- Carries cold water from a port near the top of a reflux condenser down through its coil.
- Datum: the condenser's axis, level with this part's lower end. +X points to the port, Z up.
- Lower end: X -5.8, Y -3.4, Z 0, fused to a glass loop of 7 mm outside and 4.6 mm bore. The loop's tube arrives there rising at 38°, heading almost along -X.
- Upper end: X 16.6, Y 0, Z 227.3, square to the wall.
- The coil surrounds it from Z 21 to 186 with a 17 mm bore. This part is lowered through the finished coil.
- Above the coil, a 7 mm outlet tube passes on the +X, -Y side, its surface 4.1 mm from the axis.
- Bends and straights between them: at least 10.5 mm.
- Water at 0.5 bar, vapour up to 200 °C; 2,000 a year.

On the axis this tube would clear the outlet by only 0.6 mm. It therefore stands 2 mm off, on the side away from the port, which leaves 1.9 mm there and 3 mm to the coil along the straight.

The foot turns the loop's slanting end upright in two bends of about 81° and 30°, both at 10.5 mm radius with a 10.5 mm straight between. It stays narrow enough to go down the coil's 17 mm bore. At its closest, the slanting foot passes the lowest turn with 2.2 mm to spare. At the top, one elbow of 13 mm radius leads straight to the port.

The tube is borosilicate glass 3.3, 7 × 1.2 mm, the same as the loop, and is bent hot from one length. Apart from carrying water, it adds about 54 cm² of cold surface.

The model, in OpenSCAD:

```openscad
// Central tube.
// Z 0 here is the condenser's lower end; this tube's lower end, the brief's Z 0, lies at Z 78.2.

$fn = 96;
eps = 0.01;

LOW_PORT_Z = 277.5;
TOP_PORT_Z = 305.5;
TUBE_D = 7;
TUBE_WALL = 1.2;
BEND_R = 1.5 * TUBE_D;  // the tightest bend
CLAMP_L = BEND_R;       // the shortest straight between two bends
COIL_R = 12;
FULL_TURNS = 14;
PITCH = 11.2;
// the outlet climbs round the central tube, then turns square to the wall
CURL_ANGLE = 124;
CURL_TILT = 35;
// the bottom bend dives inside the coil's outline
KNEE_ANGLE = 85;
KNEE_TILT = 45;
LOOP_TURN = 35;
LOOP_ANGLE = 170;
FOOT_TILT = 30;
FOOT_BEARING = 307;
ELBOW_R = 13;
SWING = CURL_ANGLE - 90;
CLIMB = CURL_TILT;
REACH = BEND_R + BEND_R / sin(SWING);                        // to the outlet's last corner
SQUARING = BEND_R * tan(acos(cos(SWING) * cos(CLIMB)) / 2);  // and from it
CURL_Z = LOW_PORT_Z - REACH * sin(CLIMB);
SEAL_X = REACH * cos(CLIMB) + SQUARING - COIL_R;  // where both tubes meet the seals

// A place on the path is [point, heading].
function side(heading, toward) =
    let (v = toward - heading * (heading * toward)) v / norm(v);

// The tightest bend, from a place and toward one side.
function arc(at, toward, angle) =
    let (s = side(at[1], toward))
    [at[0] + (at[1] * sin(angle) + s * (1 - cos(angle))) * BEND_R,
     at[1] * cos(angle) + s * sin(angle)];

function arc_to(at, heading) = arc(at, heading, acos(at[1] * heading));

function straight(at, length) = [at[0] + at[1] * length, at[1]];

// The bottom bend, from the coil's lower end at [0, COIL_R, 0].
KNEE = arc([[0, COIL_R, 0], [1, 0, 0]], [0, -cos(KNEE_TILT), -sin(KNEE_TILT)], KNEE_ANGLE);
LEG = straight(KNEE, CLAMP_L);
INWARD = side(LEG[1], [-1, 0, 0]);
LOOP = arc(LEG, INWARD * cos(LOOP_TURN) + cross(LEG[1], INWARD) * sin(LOOP_TURN), LOOP_ANGLE);

// The central tube's foot, from the bottom bend until it stands upright.
UP = [0, 0, 1];
LEAN = [sin(FOOT_TILT) * cos(FOOT_BEARING), sin(FOOT_TILT) * sin(FOOT_BEARING), cos(FOOT_TILT)];
HEEL = arc_to(LOOP, LEAN);
SHIN = straight(HEEL, CLAMP_L);
FOOT = arc_to(SHIN, UP)[0];

RISER_X = -norm([FOOT.x, FOOT.y]);
LOOP_SPIN = atan2(FOOT.y, -FOOT.x);
COIL_ANGLE = 360 * FULL_TURNS + 90 - LOOP_SPIN;
COIL_Z = CURL_Z - PITCH * COIL_ANGLE / 360;

module loop_at() {
    translate([0, 0, COIL_Z]) rotate(LOOP_SPIN) children();
}

// A round bar along a bend, from one heading to another.
module bend(at, heading, r, d) {
    h = at[1];
    s = side(h, heading);
    n = cross(h, s);
    c = at[0] + s * r;
    multmatrix([
        [-s.x, h.x, n.x, c.x],
        [-s.y, h.y, n.y, c.y],
        [-s.z, h.z, n.z, c.z],
        [0, 0, 0, 1]
    ])
        rotate_extrude(angle = acos(h * heading))
            translate([r, 0]) circle(d = d);
}

// A straight round bar that runs a little into its neighbours.
module bar(at, length, d, after = eps) {
    h = at[1];
    translate(at[0])
        rotate([0, acos(h.z), atan2(h.y, h.x)])
            translate([0, 0, -eps]) cylinder(d = d, h = length + eps + after);
}

module central_path(d) {
    riser_z = COIL_Z + FOOT.z;
    elbow_z = TOP_PORT_Z - ELBOW_R;
    elbow_x = RISER_X + ELBOW_R;

    loop_at() {
        bend(LOOP, LEAN, BEND_R, d);
        bar(HEEL, CLAMP_L, d);
        bend(SHIN, UP, BEND_R, d);
    }
    bar([[RISER_X, 0, riser_z], UP], elbow_z - riser_z, d);
    bend([[RISER_X, 0, elbow_z], UP], [1, 0, 0], ELBOW_R, d);
    bar([[elbow_x, 0, TOP_PORT_Z], [1, 0, 0]], SEAL_X - elbow_x, d, after = 0);
}

module central_tube() {
    bore = TUBE_D - 2 * TUBE_WALL;
    difference() {
        central_path(TUBE_D);
        union() {
            central_path(bore);
            // open both ends
            loop_at() bar(LOOP, 0, bore);
            bar([[SEAL_X, 0, TOP_PORT_Z], [1, 0, 0]], 0, bore);
        }
    }
}

central_tube();
```
